A spring balancer hangs between two cast ears on a robot and swings as the arm moves. Each side needs a pivot that can be fitted from outside once the balancer is in place.

Distances run inward from the ear's outer face:
- 0 to 50 mm: the ear, bored 22 mm. Its face is 76 mm across, with three M8 threads on a 54 mm circle.
- 50 to 52 mm: gap.
- 52 to 82 mm: a bronze bush in the balancer, bore 22.04 mm. The pocket behind it ends at 86 mm.

Duty:
- 14 kN on each side at full reach, about 6 kN with the arm upright, always pulling.
- About 30° of swing, several times a minute, in brick dust.
- The bush has to be greased from outside.

Quantity: 120 a year.

The load sits in the middle of the bush, 17 mm beyond the ear. That bends a 22 mm pin with 14,000 × 17 / 1,045 = 228 MPa at every full reach. Mild steel would be at its yield point, so the pin is 42CrMo4.

The journal is 21.975 mm, a slip fit in the ear, and 82 mm long, so it fills the bush and leaves the pocket behind it free. The bush sees 14,000 / (22 × 30) = 21 MPa while it swings in dust; the journal is therefore induction-hardened and ground after turning. The grinding wheel can't reach into a square corner under the head, and the metal left there would hold the head off the ear. The wheel therefore runs out in a relief groove under the head, 2 mm wide and 0.3 mm deep; the pin hardly bends there.

A 72 mm head, 8 mm thick, takes three M8 screws that keep the pin from turning or creeping out.

Grease enters through an M6 nipple thread in the head. It runs down a 5 mm hole, drilled from both ends, into the pocket and back out along the bush, carrying dust with it.

CAD program (CadQuery, mm):

```python
"""Trunnion pin. z = 0 is the ear's outer face, under the head; the journal runs inward along -z."""

import cadquery as cq

LEAD_IN = 1  # chamfer of seats and shaft ends
PLAY = 0.05  # of spigots
TAP_DRILL = {3: 2.5, 4: 3.3, 5: 4.2, 6: 5, 8: 6.8, 10: 8.5, 12: 10.2, 16: 14, 20: 17.5, 24: 21}
CLEAR = {3: 3.4, 4: 4.5, 5: 5.5, 6: 6.6, 8: 9, 10: 11, 12: 13.5, 16: 17.5, 20: 22}

TRUNNION_EAR = 50
TRUNNION_BUSH = (22.04, 25, 30)
TRUNNION_PIN = (22 - PLAY / 2, TRUNNION_EAR + 2 + TRUNNION_BUSH[2])
TRUNNION_RELIEF = (2, 0.3)  # the grinding wheel runs out in it, under the head: width, depth below the ground journal


def trunnion_pin_profile():
    (d, long), (wide, deep) = TRUNNION_PIN, TRUNNION_RELIEF
    r = d / 2
    return [
        (0, -long), (r - LEAD_IN, -long), (r, LEAD_IN - long), (r, -wide), (r - deep, -wide), (r - deep, 0),
        (36, 0), (36, 7), (35, 8), (0, 8),
    ]


def make_trunnion_pin():
    return (
        cq.Workplane("XZ")
        .polyline(trunnion_pin_profile())
        .close()
        .revolve(360, (0, 0, 0), (0, 1, 0))
        .faces(">Z")
        .workplane(origin=(0, 0, 0))
        .polarArray(27, 0, 360, 3)
        .hole(CLEAR[8])
        # grease goes through the pin and out along the bush
        .faces(">Z")
        .workplane(origin=(0, 0, 0))
        .cboreHole(TAP_DRILL[6], 6, 8)
    )


result = make_trunnion_pin()
```
